This gear turns one rotor of a toy quadcopter and also passes the rotor's lift into a bearing.

- Datum: underside of the teeth, on the rotor's axis, z up.
- Pinion: brass, 12 teeth, module 0.4, 20 degrees, 5.88 mm over the tips, 4.08 mm at the roots; centres 19.2 mm. Its face spans z = -0.4 to 3.1. Ratio 7.
- Shaft: 2.99 mm, with a 3.1 mm knurl from its lower end at z = -3 up to z = 2. The gear goes on over the plain part.
- Bearing above: lower face at z = 3.7. The inner ring is 4.2 mm across; shields lie 0.2 mm back, out to 5.2 mm. Allow 0.4 mm of end play.
- Peak torque 22 mN m at about 4,500 rpm; lift 1.35 N.
- Nearest wall: 18 mm from the axis.
- Open to dust and grass, with no regular greasing.
- 200,000 a year.

Running dry against brass suits acetal, and moulding gives the teeth, hub and lightening holes in one shot.

Seven times 12 makes 84 teeth. The pinion's teeth are shifted outward, so these are shifted inward to keep the 19.2 mm centres, with another 0.03 mm off the radius. That leaves 0.13 mm between tips and roots. At peak the tooth force is 22 / 16.8 = 1.3 N, which a 2.5 mm face carries easily.

The rim stands on a 1 mm web with six 6 mm holes. The hub is 6.4 mm across and reaches 3 mm below the teeth, to grip the whole knurl. Its bore of 3.01 mm slides over the plain shaft, and the knurl bites 0.09 mm on the diameter. The hub's nose narrows to 4.8 mm and ends at z = 3.3, so it presses on the bearing's inner ring and clears the outer one.

CAD program (FreeCAD, mm):

```python
"""Main gear."""

import math
import FreeCAD as App
import Part
from FreeCAD import Vector

LEAD_IN = 0.3
DECK_TOP = -8
DECK_WALL = 1.1
MODULE = 0.4
PRESSURE_ANGLE = 20
GEAR_TEETH = 84
PINION_SHIFT = 0.35
BACKLASH, PINION_BACKLASH = 0.12, 0.03  # off the teeth in all, and the share that comes off the pinion
MESH_ROOM = 0.03  # off the wheel's radii, so that the tips clear the roots where the centres fall close
GEAR_LEVEL, GEAR_FACE, GEAR_WEB, GEAR_RIM_INSIDE = -12.8, 2.5, 1, 29
GEAR_HUB, GEAR_HUB_DROP, GEAR_HOLES, GEAR_HOLE, GEAR_HOLE_CIRCLE = 6.4, 3, 6, 6, 20
KNURL_D = 3.1
KNURL_BITE = 0.09
COLLAR_OUTSIDE = 4.8
END_PLAY = 0.4  # of the shaft along its bearings


def gear_outline(teeth, shift, backlash, first):
    """Involute teeth; the first stands at that share of a pitch from +x."""
    pitch, alpha = MODULE * teeth / 2, math.radians(PRESSURE_ANGLE)
    base, tip, root = pitch * math.cos(alpha), pitch + MODULE * (1 + shift), pitch - MODULE * (1.25 - shift)
    involute = lambda angle: math.tan(angle) - angle
    at_pitch = (MODULE * (math.pi / 2 + 2 * shift * math.tan(alpha)) - backlash) / (2 * pitch)
    half = lambda r: at_pitch + involute(alpha) - involute(math.acos(min(base / r, 1)))
    radii = (root, (root + tip) / 2, tip)
    outline = []
    for k in range(teeth):
        def place(r, side, step=0):
            a = (k + first + step) * math.tau / teeth + side * half(r)
            return Vector(r * math.cos(a), r * math.sin(a), 0)

        outline += [
            Part.Arc(*(place(r, -1) for r in radii)).toShape(),
            Part.Arc(place(tip, -1), place(tip, 0), place(tip, 1)).toShape(),
            Part.Arc(*(place(r, 1) for r in radii[::-1])).toShape(),
            Part.Arc(place(root, 1), place(root, 0, 0.5), place(root, -1, 1)).toShape(),
        ]
    return Part.Face(Part.Wire(outline))


def turned(points):
    """The profile of (radius, z) points, revolved about the z axis."""
    corners = [Vector(r, 0, z) for r, z in points]
    profile = Part.Face(Part.makePolygon(corners + corners[:1]))
    return profile.revolve(Vector(0, 0, 0), Vector(0, 0, 1), 360)


def make_main_gear():
    nose = DECK_TOP - DECK_WALL - END_PLAY - GEAR_LEVEL
    web_bottom, web_top = (GEAR_FACE - GEAR_WEB) / 2, (GEAR_FACE + GEAR_WEB) / 2
    bore = (KNURL_D - KNURL_BITE) / 2
    outline = gear_outline(GEAR_TEETH, -PINION_SHIFT - MESH_ROOM / MODULE, BACKLASH - PINION_BACKLASH, 0.5)
    gear = outline.extrude(Vector(0, 0, GEAR_FACE))
    gear = gear.cut(Part.makeCylinder(GEAR_RIM_INSIDE / 2, GEAR_FACE, Vector(0, 0, web_top)))
    gear = gear.cut(Part.makeCylinder(GEAR_RIM_INSIDE / 2, GEAR_FACE, Vector(0, 0, web_bottom - GEAR_FACE)))
    # the hub is longer underneath; its nose bears on the inner ring only
    hub = turned([(0, -GEAR_HUB_DROP), (GEAR_HUB / 2 - 0.1, -GEAR_HUB_DROP), (GEAR_HUB / 2, web_bottom), (GEAR_HUB / 2, GEAR_FACE),
                  (COLLAR_OUTSIDE / 2, nose), (0, nose)])
    gear = gear.fuse(hub).removeSplitter()
    gear = gear.cut(turned([(0, -GEAR_HUB_DROP), (bore + LEAD_IN, -GEAR_HUB_DROP), (bore, LEAD_IN - GEAR_HUB_DROP), (bore, nose), (0, nose)]))
    for k in range(GEAR_HOLES):
        a = k * math.tau / GEAR_HOLES
        centre = Vector(GEAR_HOLE_CIRCLE / 2 * math.cos(a), GEAR_HOLE_CIRCLE / 2 * math.sin(a), -GEAR_FACE)
        gear = gear.cut(Part.makeCylinder(GEAR_HOLE / 2, 2 * GEAR_FACE, centre))
    return gear


result = make_main_gear()
Part.show(result)
```
